- Holds the contacts, cable socket and number switch of a robot tool plate, and keeps splashes off their wiring.
- Datum: y rearward from the plate's mounting face, z up from its underside, x from the middle. The plate is 22 mm thick, its pocket 37.4 mm wide.
- Two M3 × 35 screws into the plate, x = ±15.75, z = 12, entering 5.5 mm.
- Contact block, centre y = 13.5, underside of flange z = 17.5: flange 23.6 mm square with a 13.6 mm wide key to the right, 20 mm spigot 2.5 mm deep, 20 × 1.5 O-ring, two M2 screws at (−9.5, −9.5) and (9.5, 9.5). Contacts reach z = 13; their tops, z = 20.9, must wipe clean.
- Rear socket, centre x = 0, z = 11: flange 27 × 20 mm, M2.5 screws at ±11, ±6; 12 mm insert, lugs 5 mm deep; 13 × 1 O-ring.
- Left side: 14 × 16 mm switch board, centre y = 20.5, z = 11, two M1.6 screws at y = 25.5, z = 5 and 17, wire pads around y = 19, z = 5.4; over it a 24 × 20 mm window, centre y = 23.5, z = 11, two M2 screws at y = 32.5, z = 4 and y = 14.5, z = 18.
- Top: 1 mm dust cap for transport and storage, peeled off by hand before service.
- Nineteen wires, 50 to 60 mm long.
- 300 N down on the socket, 8 mm behind the face it sits on.
- 1,000 yearly.

Everything here hangs on two small screws and needs true sealing faces, so I mill the housing from 6061-T6 and anodise it black. It is 37 × 35.5 × 20 mm and lies between z = 1 and 21, clear of both plate faces.

A hand on the socket gives 300 × 43.5 = 13,050 Nmm about the lower front edge, 11 mm below the screws: 593 N each. Their heads sink into slots in the rear edges.

The wiring room is a 20.2 mm bore with a 1.5 mm floor. Its top step, 22.4 mm wide, squeezes the O-ring by 20 percent. A 14 mm wide channel takes the block's key and drains the recess to the right.

A 9 mm passage joins the room to the socket's bore and runs below the O-ring step. On the left, a slot 4 mm high leads the switch wires in under the mounting screw. The socket's O-ring has a counterbore 0.8 mm deep, again 20 percent squeeze.

CAD program (FreeCAD, mm):

```python
"""Housing."""

import math
import FreeCAD as App
import Part
from FreeCAD import Vector

M1_6 = (1.6, 0.35, 1.25)
M2 = (2, 0.4, 1.6)
M2_5 = (2.5, 0.45, 2.05)
M3_CLEAR = 3.4
EDGE = 0.4  # lead-in for the block's O-ring
MOUNT_PITCH = 31.5
MOUNT_Z = 12
MODULE_W, MODULE_L = 37, 35.5
MODULE_Z, MODULE_H = 1, 20  # set back from the plate's underside, as are window and socket flange
MODULE_TOP, SIDE_Z = MODULE_Z + MODULE_H, MODULE_Z + MODULE_H / 2
MOUNT_GRIP, HEAD_ROOM = 29.5, 6
CONTACT_Y, CAVITY_D, FLOOR = 13.5, 20.2, 2.5  # wiring room
RECESS_W, RECESS_R, BLOCK_Z, DRAIN_W = 24, 2.5, 17.5, 14  # seat of the contact block, drained to the right
GLAND_D = 22.4
GLAND_H = 2
BLOCK_HOLES = [(-9.5, -9.5), (9.5, 9.5)]
M2_THREAD, M2_DEPTH = 4.5, 5.2  # for block and window
FLANGE_HOLES = [(x, y) for y in (-6, 6) for x in (-11, 11)]
SEAL_SEAT_D = 15.2
SEAL_SEAT_H = 0.8
SOCKET_BORE = 12.5
SOCKET_DEPTH = 9
PASSAGE_AT, PASSAGE_D, PASSAGE_DEPTH = (0, -1.5), 9, 14  # for its wires, under the block's seal
FLANGE_THREAD, FLANGE_DEPTH = 5, 5.8
WINDOW_L = 24
WINDOW_Y = MODULE_L - WINDOW_L / 2
WINDOW_HOLES = [(-9, -7), (9, 7)]  # below and above the module's screw
BOARD_AT = (3, 0)
BOARD_HOLES, BOARD_THREAD, BOARD_DEPTH = [(-5, -6), (-5, 6)], 3.8, 4.5
PADS_AT = (1.5, -5.6)
SLOT_L, SLOT_W, SLOT_DEPTH = 8.8, 4, 12  # behind the wire pads
# frames with z pointing out of the faces
REAR = App.Placement(Vector(0, MODULE_L, SIDE_Z),
                     App.Rotation(Vector(-1, 0, 0), Vector(0, 0, 1), Vector(0, 1, 0), "ZXY"))
LEFT = App.Placement(Vector(-MODULE_W / 2, WINDOW_Y, SIDE_Z),
                     App.Rotation(Vector(0, -1, 0), Vector(0, 0, 1), Vector(-1, 0, 0), "ZXY"))
BOARD_SEAT = LEFT * App.Placement(Vector(*BOARD_AT, 0), App.Rotation())
BLOCK_SEAT = App.Placement(Vector(0, CONTACT_Y, BLOCK_Z), App.Rotation())
MOUNT_X = (-MOUNT_PITCH / 2, MOUNT_PITCH / 2)


def drilled(d, depth, size=0, length=0, angle=118):
    """A blind hole down from z = 0 with the drill's point, tapped or reamed to a size over a length."""
    point = d / 2 / math.tan(math.radians(angle / 2))
    hole = Part.makeCylinder(d / 2, depth, Vector(0, 0, -depth))
    hole = hole.fuse(Part.makeCone(0, d / 2, point, Vector(0, 0, -depth - point)))
    if size:
        hole = hole.fuse(Part.makeCylinder(size / 2, length, Vector(0, 0, -length)))
    return hole


def tapped(size, thread, depth):
    return drilled(size[2], depth, size[0], thread)


def slot(pitch, width, depth):
    """A slot along x, down from z = 0, with its end centres a pitch apart."""
    a, r = pitch / 2, width / 2
    outline = [
        Part.LineSegment(Vector(-a, -r, 0), Vector(a, -r, 0)),
        Part.Arc(Vector(a, -r, 0), Vector(a + r, 0, 0), Vector(a, r, 0)),
        Part.LineSegment(Vector(a, r, 0), Vector(-a, r, 0)),
        Part.Arc(Vector(-a, r, 0), Vector(-a - r, 0, 0), Vector(-a, -r, 0)),
    ]
    wire = Part.Wire([c.toShape() for c in outline])
    return Part.Face(wire).extrude(Vector(0, 0, -depth))


def placed(shape, frame, points):
    """Copies of a shape at points in the xy plane of a frame."""
    return [shape.transformed((frame * App.Placement(Vector(x, y, 0), App.Rotation())).toMatrix())
            for x, y in points]


housing = Part.makeBox(MODULE_W, MODULE_L, MODULE_H, Vector(-MODULE_W / 2, 0, MODULE_Z))

# seat of the contact block; its drain also lets a finger under the dust cap
recess_h = MODULE_TOP - BLOCK_Z
recess = Part.makeBox(RECESS_W, RECESS_W, recess_h,
                      Vector(-RECESS_W / 2, CONTACT_Y - RECESS_W / 2, BLOCK_Z))
recess = recess.makeFillet(RECESS_R, [e for e in recess.Edges if e.BoundBox.ZLength > recess_h / 2])
drain = Part.makeBox(MODULE_W / 2, DRAIN_W, recess_h, Vector(0, CONTACT_Y - DRAIN_W / 2, BLOCK_Z))
housing = housing.cut(recess.fuse(drain))

# wiring room
housing = housing.cut(Part.makeCylinder(CAVITY_D / 2, BLOCK_Z - FLOOR, Vector(0, CONTACT_Y, FLOOR)))
housing = housing.cut(Part.makeCylinder(GLAND_D / 2, GLAND_H, Vector(0, CONTACT_Y, BLOCK_Z - GLAND_H)))
housing = housing.cut(Part.makeCone(GLAND_D / 2, GLAND_D / 2 + EDGE, EDGE,
                                    Vector(0, CONTACT_Y, BLOCK_Z - EDGE)))  # lead-in for the O-ring
housing = housing.cut(placed(tapped(M2, M2_THREAD, M2_DEPTH), BLOCK_SEAT, BLOCK_HOLES))

# socket
socket_at, inward = Vector(0, MODULE_L, SIDE_Z), Vector(0, -1, 0)
housing = housing.cut(Part.makeCylinder(SOCKET_BORE / 2, SOCKET_DEPTH, socket_at, inward))
housing = housing.cut(Part.makeCylinder(SEAL_SEAT_D / 2, SEAL_SEAT_H, socket_at, inward))
passage = Part.makeCylinder(PASSAGE_D / 2, PASSAGE_DEPTH, Vector(0, 0, -PASSAGE_DEPTH))
housing = housing.cut(placed(passage, REAR, [PASSAGE_AT]))
housing = housing.cut(placed(tapped(M2_5, FLANGE_THREAD, FLANGE_DEPTH), REAR, FLANGE_HOLES))

# module screws, their heads sunk in the rear edges
for x in MOUNT_X:
    housing = housing.cut(Part.makeCylinder(M3_CLEAR / 2, MODULE_L + 2, Vector(x, -1, MOUNT_Z), Vector(0, 1, 0)))
head_slot = slot(MODULE_W - MOUNT_PITCH, HEAD_ROOM, MODULE_L - MOUNT_GRIP)
housing = housing.cut(placed(head_slot, REAR, [(x, MOUNT_Z - SIDE_Z) for x in (-MODULE_W / 2, MODULE_W / 2)]))

# wire slot, board screws and window screws
housing = housing.cut(placed(slot(SLOT_L - SLOT_W, SLOT_W, SLOT_DEPTH), BOARD_SEAT, [PADS_AT]))
housing = housing.cut(placed(tapped(M1_6, BOARD_THREAD, BOARD_DEPTH), BOARD_SEAT, BOARD_HOLES))
housing = housing.cut(placed(tapped(M2, M2_THREAD, M2_DEPTH), LEFT, WINDOW_HOLES))

result = housing.removeSplitter()
Part.show(result)
```
